Three equal cross-pieces hold a light sheet cover, under 2 kg, to the backplate of a robot's deposition head, 4,500 of them a year. Each is fixed over two M6 threads in the plate, 35 mm either side of its centre line; the cover's side walls are 120 mm apart inside, stay parallel for 64 mm in front of the plate, and have a hole for an M4 screw 30 mm in front of it. At the tightest place the next part is 16 mm from the line through the threads, and the cover comes off often for cleaning the head.

The walls should lie flat on the ends, so the rail is exactly as long as the cover is wide inside, 120 mm. Flat bar of 6061-T6 in 40 × 20 mm does the rest. Its 10 mm half-width clears the neighbour by 6 mm, and its 40 mm height leaves 7.5 mm of metal above the threads in its ends.

Two M6 screws go right through the height into the plate, which needs only two plain holes. Each end has a hole for an M4 thread insert, tapped 10 mm deep, 30 mm up. It stops short of the M6 hole, with 9 mm of metal between. The cover can then be taken off from the sides, while the rails stay on the plate.

The rail is milled to length and the ends are tapped with the piece standing. Aluminium threads are strong enough for so light a cover, but they wear when the screws are undone often, as they are here. So the hole in each end is drilled 4.2 mm and tapped for an M4 wire thread insert of stainless steel, 8 mm long. The insert is wound in until it lies just below the face, so that the wall still lies flat, and its tang is broken off.

The model, in CadQuery:

```python
"""Cover rail."""

import math
import cadquery as cq

PITCH = {4: 0.7}
CLEAR = {6: 6.6}

TOOL_Y = 60
RAIL = (20, 40)
RAIL_BOLTS = ((-35, 0), (35, 0))
RAIL_SCREW_Z = 30
INSERT_D = 4.9  # over the thread that takes an M4 wire thread insert, 8 long; it is drilled 4.2
INSERT_DRILL = INSERT_D - PITCH[4]
INSERT_THREAD = 10
INSERT_DEPTH = 12

# rail with its screw holes
rail = (
    cq.Workplane("XY")
    .box(2 * TOOL_Y, RAIL[0], RAIL[1], centered=(True, True, False))
    .edges("|Z")
    .fillet(2)
    .faces(">Z")
    .workplane(origin=(0, 0, RAIL[1]))
    .pushPoints(RAIL_BOLTS)
    .hole(CLEAR[6])
)

# cover screw insert, one in each end
tip = INSERT_DRILL / 2 / math.tan(math.radians(70))
cover_screw_hole = (
    cq.Workplane("XZ", origin=(0, 0, RAIL_SCREW_Z))
    .polyline([
        (TOOL_Y, 0),
        (TOOL_Y, INSERT_D / 2),
        (TOOL_Y - INSERT_THREAD, INSERT_D / 2),
        (TOOL_Y - INSERT_THREAD, INSERT_DRILL / 2),
        (TOOL_Y - INSERT_DEPTH, INSERT_DRILL / 2),
        (TOOL_Y - INSERT_DEPTH - tip, 0),
    ])
    .close()
    .revolve(360, (0, 0), (1, 0))
)

result = rail.cut(cover_screw_hole).cut(cover_screw_hole.mirror("YZ"))
```
